Please design the top of a bedroom chest of drawers. It carries a television or lamps, up to 25 kg, and ties three uprights together.

Measure from the chest's middle and the uprights' front edges. The uprights are 15 mm thick, centred at 0 and 592.5 mm to each side, and 382 mm deep. Their upper ends have 8 mm bores at 70 and 312 mm, leading to cams for 34 mm bolts, and 8 mm dowel holes at 102 and 280 mm.

Drawer fronts 15 mm thick shut ahead of the uprights, 3 mm below their upper ends. A 3 mm back lies behind the uprights and rises 15 mm above them.

Two 2 mm steel wall brackets sit underneath, 300 mm either side of the middle. Each has two holes for 4 x 20 mm screws, 20 mm apart and 362 mm back, and pulls with 76 N. A window sill leaves 110 mm above the uprights. We need 20,000 a year.

The top must not sag onto the drawer fronts 3 mm below. I take MDF at 2,500 MPa, sawn, routed and painted white. With 25 kg in the middle of a 577.5 mm bay, a 15 mm board would sag 3.5 mm and touch. At 25 mm it sags 0.75 mm. That thickness also leaves 6 mm above the 19 mm deep pilots for the bracket screws.

The board is 1200 x 400 mm, flush with the outer uprights, the drawer fronts and the back. A rebate 3 mm wide and 16 mm high takes the back's upper edge with 1 mm to spare and hides it from above.

All holes are drilled from below, so the upper face stays whole: 5 mm holes 12 mm deep for the cam bolts, and 7.8 mm holes 10 mm deep that grip the dowels. The upper edges are rounded to 1 mm for the hand.

CAD program (OpenSCAD, mm):

```openscad
/* Top, drawn upside down: its underside lies on z = 0 and its upper face on z = -25. x = 0 is the chest's middle, y = 0 the uprights' front edges. */

$fn = 96;

WIDTH = 1200;
DEPTH = 400;
TOP_T = 25;
BOARD = 15;
THIN = 3;  // back
EASE = 1;
SIDE_D = DEPTH - BOARD - THIN;
INNER = WIDTH / 2 - BOARD;  // from the middle to a side's inner face
UPRIGHT_X = [-INNER - BOARD / 2, 0, INNER + BOARD / 2];
CAM_Y = [70, SIDE_D - 70];  // behind the front edges
DOWEL_Y = [102, SIDE_D - 102];  // behind the front edges
REBATE = BOARD + 1;  // takes the back into the top
BRACKET_X = [-300, 300];
BRACKET_HOLE_AT = 20;  // from the corner
BRACKET_SCREWS = [-10, 10];  // across the upper leg
BOLT_HOLE = [5, 12];  // diameter, depth
DOWEL_D = 8;
DOWEL_FACE = [DOWEL_D - 0.2, 10];
BRACKET_PILOT = [2.8, 19];
TOP_BOLTS = [for (x = UPRIGHT_X, y = CAM_Y) [x, y]];
TOP_DOWELS = [for (x = UPRIGHT_X, y = DOWEL_Y) [x, y]];
BRACKET_PILOTS = [for (x = BRACKET_X, u = BRACKET_SCREWS) [x + u, SIDE_D - BRACKET_HOLE_AT]];
eps = 0.01;

module rebate() {
    translate([-WIDTH / 2 - eps, SIDE_D, -REBATE])
        cube([WIDTH + 2 * eps, THIN + eps, REBATE + eps]);
}

// Cross-section of the board, with its two lower corners eased
module eased_section(width) {
    hull() {
        translate([-width / 2, -EASE])
            square([width, EASE]);
        for (side = [-1, 1])
            translate([side * (width / 2 - EASE), EASE - TOP_T])
                circle(r = EASE);
    }
}

// The eased edges meet in mitres at the corners
module eased_board() {
    translate([0, DEPTH / 2 - BOARD, 0])
        intersection() {
            rotate([90, 0, 0])
                linear_extrude(height = DEPTH + 2 * eps, center = true)
                    eased_section(WIDTH);
            rotate([90, 0, 90])
                linear_extrude(height = WIDTH + 2 * eps, center = true)
                    eased_section(DEPTH);
        }
}

// Blind holes down from z = 0; size is [diameter, depth]
module holes(points, size) {
    for (p = points)
        translate([p[0], p[1], -size[1]])
            cylinder(d = size[0], h = size[1] + eps);
}

module top() {
    difference() {
        eased_board();
        rebate();
        holes(TOP_BOLTS, BOLT_HOLE);
        holes(TOP_DOWELS, DOWEL_FACE);
        holes(BRACKET_PILOTS, BRACKET_PILOT);
    }
}

top();
```
